Box guides hang over a conveyor on vertical steel rods, 16 mm in diameter. This foot joins the lower end of a rod to the guide's flat bar, on which the rod stands. From the rod's axis, the bar has M5 threads 16 mm to each side along its length, and its nearer edge is 14 mm away. The foot must keep rod and bar square, and the rod has to come out again when the guide is taken off. It carries about 20 N of weight, and up to 90 N sideways when a cylinder presses a box against the guide. A glue head works between the rods: its nozzle can come down to 1 mm above the bar, but stays over 200 mm from the rods' axes along the bar's length. The yearly number is 240.

Ninety newtons is little for any metal, so the foot only needs enough height to keep the rod upright. I cut it by laser from 15 mm 6061 plate: the outline comes straight off the sheet, and drilling and tapping finish it.

It measures 46 x 26 mm with 6 mm corner radii, and stays 1 mm inside the bar's edge. The rod's hole is 16.5 mm, so the rod slides in easily. An M5 set screw in one long side, at half height, presses the rod against the opposite wall, which takes up the play and holds the guide's weight. The wall there is 4.75 mm, room for a 5 mm long screw.

Two 5.5 mm holes, 16 mm to each side, take the screws into the bar. They leave 5 mm of metal beside the rod's hole, and the screw heads clear the rod by nearly 4 mm. With its screws the foot stands 20 mm high, which is above the nozzle's lowest point. But it reaches only 23 mm from the rod's axis along the bar, so the nozzle stays well clear of it to the side.

CAD program (FreeCAD, mm):

```python
"""Hanger foot."""

import FreeCAD as App
import Part
from FreeCAD import Vector

Y, Z = Vector(0, 1, 0), Vector(0, 0, 1)
CLEAR = {3: 3.4, 4: 4.5, 5: 5.5, 6: 6.6, 8: 9, 10: 11, 16: 17.5}
GUIDE_D = 16
SUPPORT_T = 15
FOOT_HOLES = 16


def holes(points, along, d, depth):
    return [Part.makeCylinder(d / 2, depth, Vector(*p), along) for p in points]


foot = Part.makeBox(2 * (FOOT_HOLES + 7), 26, SUPPORT_T, Vector(-FOOT_HOLES - 7, -13, 0))
corners = [e for e in foot.Edges if e.BoundBox.ZLength > SUPPORT_T / 2]
foot = foot.makeFillet(6, corners)

guide = holes([(0, 0, 0)], Z, GUIDE_D + 0.5, SUPPORT_T)
screws = holes([(s * FOOT_HOLES, 0, SUPPORT_T) for s in (-1, 1)], -Z, CLEAR[5], SUPPORT_T)
tapped = holes([(0, -13, SUPPORT_T / 2)], Y, 5, 13)
for hole in guide + screws + tapped:
    foot = foot.cut(hole)

result = foot
Part.show(result)
```
